A slipping clutch in a robot's brake squeezes a star-shaped wheel between two friction linings. Each lining is bonded to a backing disc, and the disc must turn with the shaft while sliding freely along it. Design that disc; the same one serves above and below the wheel.

Shaft: 25 mm across, with two opposite flats, each 11.5 mm from the axis. Lining: 35 mm outside, 25.3 inside, 0.8 thick. On the other face the disc meets either a flat support 40 mm across or a wave spring of 34 by 26 mm that pushes with 180 N. Along the shaft there is about 1 mm for each disc.

The clutch slips at 1.6 N m, shared by the two discs. The shaft turns at up to 3,030 rpm. Each arm has six of these clutch discs in its large joints, so 4,800 a year.

The disc is flat and thin, so it is laser-cut from 0.91 mm stainless 304 sheet. Stainless needs no plating, which could spoil the bond with the lining.

The hole is 25.3 mm round with two flats 23.3 mm apart, against 23 on the shaft. That play lets the disc slide as the lining wears or the shims change. Each disc carries half the slip torque, 0.8 N m. The shaft's flats are 9.8 mm wide, so the edges bear with about 0.8 / 0.0098 = 82 N, little for steel even at this thickness.

The outside is 40 mm. It backs the whole lining and gives the wave spring a flat track. Both faces are the same, so one part serves at either side of the wheel.

The part in OpenSCAD (millimetres):

```openscad
// Large clutch washer.

$fn = 96;

FREE_PLAY = 0.3;
CLUTCH_WASHER = 0.91;
FLAT_ANGLES = [30, 210];

journal = 25;
clutch_d = 40;
flat = 1;
eps = 0.01;

// What the two flats take off the rear journal.
module flats_outline(play = 0) {
    for (a = FLAT_ANGLES)
        rotate(a)
            translate([journal / 2 - flat + play, -journal / 4])
                square([2, journal / 2]);
}

module clutch_washer() {
    difference() {
        cylinder(d = clutch_d, h = CLUTCH_WASHER);
        translate([0, 0, -eps])
            linear_extrude(CLUTCH_WASHER + 2 * eps)
                difference() {
                    circle(d = journal + FREE_PLAY);
                    flats_outline(FREE_PLAY / 2);
                }
    }
}

clutch_washer();
```
